Two 304L end fittings of a vacuum nipple, 126 mm long overall, are held apart by this part, which also forms the passage between them. Taking one fitting's shoulder as datum, the other faces it 117 mm away; at each, a coaxial socket 38.4 mm across and 8.2 mm deep has a 0.5 mm root radius, and the shoulder reaches in to a 36 mm bore, where the gas-tight seam is made from inside without added metal. The nipple must pass 25 l/s of air in molecular flow, carry 17 N m of bending and 140 N of end thrust with normal air outside, and stand 450 °C; 2,000 are needed each year.

Stock tube suits this job: 304L, 38.1 x 1.6 mm, sawn and then faced to 117 mm. It matches the fittings' metal, so the seam can be fused without filler, and it sits in the sockets with 0.3 mm of play.

The flow settles the wall. A 34.9 mm bore passes about 30 l/s over the nipple's 126 mm, entrance included; a 3 mm wall would leave 32.1 mm and only 23.7 l/s. Strength is no issue: 17,000 N mm / 1,607 mm³ = 11 MPa in bending.

The ends are square, because a seam without filler bridges no gap. A 0.5 mm chamfer on the outer corners clears the sockets' root radius, so the ends close on the shoulders. The inner corners stay sharp and stand 0.55 mm inside the shoulder's edge, where the torch can melt them.

CAD program (CadQuery, mm):

```python
"""Tube. Tube with square ends; it stands on z = 0."""

import cadquery as cq

LENGTH = 126  # face to face
TUBE_D = 38.1
TUBE_WALL = 1.6
TUBE_CHAMFER = 0.5  # clears the root of the socket
SHOULDER_DEPTH = 4.5  # face to the tube's end, 4.3 at least (ISO 3669)
BORE_D = TUBE_D - 2 * TUBE_WALL
TUBE_L = LENGTH - 2 * SHOULDER_DEPTH

tube = (
    cq.Workplane("XY")
    .circle(TUBE_D / 2)
    .extrude(TUBE_L)
    .edges("%CIRCLE")
    .chamfer(TUBE_CHAMFER)
    .faces(">Z")
    .workplane()
    .hole(BORE_D)
)

result = tube
```
